- Carries the tail weight of a walking figure in a fixed place, because that place sets the balance.
- Datum: the hip axis. Distances run rearward along the middle line of two wings, then up.
- The weight is an eraser 60 × 20 × 11 mm, of 19.3 g. Its middle must lie at (109, −6.5), and it slants up 9° towards the rear.
- It stands on edge between the wings. To fit there, its last 9 mm at the rear are pared on both sides, down to about 7.3 mm thick. The wings close in to 3.6 mm apart at 148, where they end.
- A cross key, 12 mm high and 2.5 mm thick, at (144, −1.5), ties this part to both wings.
- Rubber bands go round it: one with the eraser at about 92, and two with the wings, at 126 and about 131.
- Knocks come when the figure falls on its nose.
- No glue, no adjustment. 200 a year.

The gap between the wings ends at 3.6 mm, so only a single thin plate fits there. The cradle is 2.5 mm linden plywood, laser-cut, about 72 × 33 mm, and stands under the eraser's middle.

A rail 4 mm deep runs below the eraser at the 9° slant. Posts at both ends are 59.5 mm apart for a 60 mm eraser, so the eraser is pinched and has only one place to go. The front post is 5 mm wide and 6 mm high. The rear post is almost as high as the eraser and also holds the key, in a slot of 11.9 × 2.4 mm with 2.8 mm of wood behind it.

The rail is the weak place. At rest, the part of the eraser ahead of the band at 126 mm bends it with at most about 3.4 N·mm, or 0.5 MPa. A fall on the nose multiplies that, and a 100 mm drop has to be tested.

The part in CadQuery (millimetres):

```python
"""Cradle."""

import math
import cadquery as cq

PLY = 2.5  # linden (shina) craft plywood, a special order; set it to each batch of sheet
GRIP = 0.1  # a slot is this much smaller than its tab; rubber bands hold this plate as well
ERASER_EDGE = 1.2
COUNTER_LENGTH = 60
COUNTER_WIDTH = 20
TAIL_ROOT_TOP = 8
TAIL_END = 148
COUNTER_S, COUNTER_V, COUNTER_DIP = 109, -6.5, 9  # its middle and its slant, which set the balance
PINCH = 0.25
RAIL, POST_WIDTH, POST_HEIGHT = 4, 5, 6  # the cradle's rail, and its front post
KEY_S = 144
KEY_V = -1.5
KEY_HEIGHT = 12


def sin(angle):
    return math.sin(math.radians(angle))


def cos(angle):
    return math.cos(math.radians(angle))


def turned(point, angle, at=(0, 0)):
    """A point turned anticlockwise about the origin, then moved to at."""
    x, y = point
    return (at[0] + x * cos(angle) - y * sin(angle), at[1] + x * sin(angle) + y * cos(angle))


def on_counterweight(along, up):
    """A place (s, v), measured from the counterweight's middle along and square to it."""
    return turned((along, up), COUNTER_DIP, (COUNTER_S, COUNTER_V))


def under_counterweight(s, depth=0):
    """How high at s a line lies that runs depth below the counterweight."""
    return COUNTER_V + ((s - COUNTER_S) * sin(COUNTER_DIP) - COUNTER_WIDTH / 2 - depth) / cos(COUNTER_DIP)


def plate(corners):
    """A plate of plywood through the corners, each rounded to its radius."""
    body = cq.Workplane("XY").polyline([corner[:2] for corner in corners]).close().extrude(PLY / 2, both=True)
    for x, y, radius in corners:
        body = body.edges(cq.selectors.NearestToPointSelector((x, y, 0))).fillet(radius)
    return body


# The counterweight lies on its rail, between its two posts; the rear post hangs on the tail key
end, bed = COUNTER_LENGTH / 2 - PINCH, -COUNTER_WIDTH / 2
nose = -end - POST_WIDTH
front = [(*on_counterweight(-end, bed), ERASER_EDGE), (*on_counterweight(-end, bed + POST_HEIGHT), 1),
         (*on_counterweight(nose, bed + POST_HEIGHT), 2), (*on_counterweight(nose, bed - RAIL), 2)]
back = [(TAIL_END, under_counterweight(TAIL_END, RAIL), 3), (TAIL_END, TAIL_ROOT_TOP, 3),
        (*on_counterweight(end, -bed - PINCH), 1), (*on_counterweight(end, bed), ERASER_EDGE)]
slot = cq.Workplane("XY").moveTo(KEY_S, KEY_V).rect(PLY - GRIP, KEY_HEIGHT - GRIP).extrude(PLY, both=True)

result = plate(front + back).cut(slot)
```
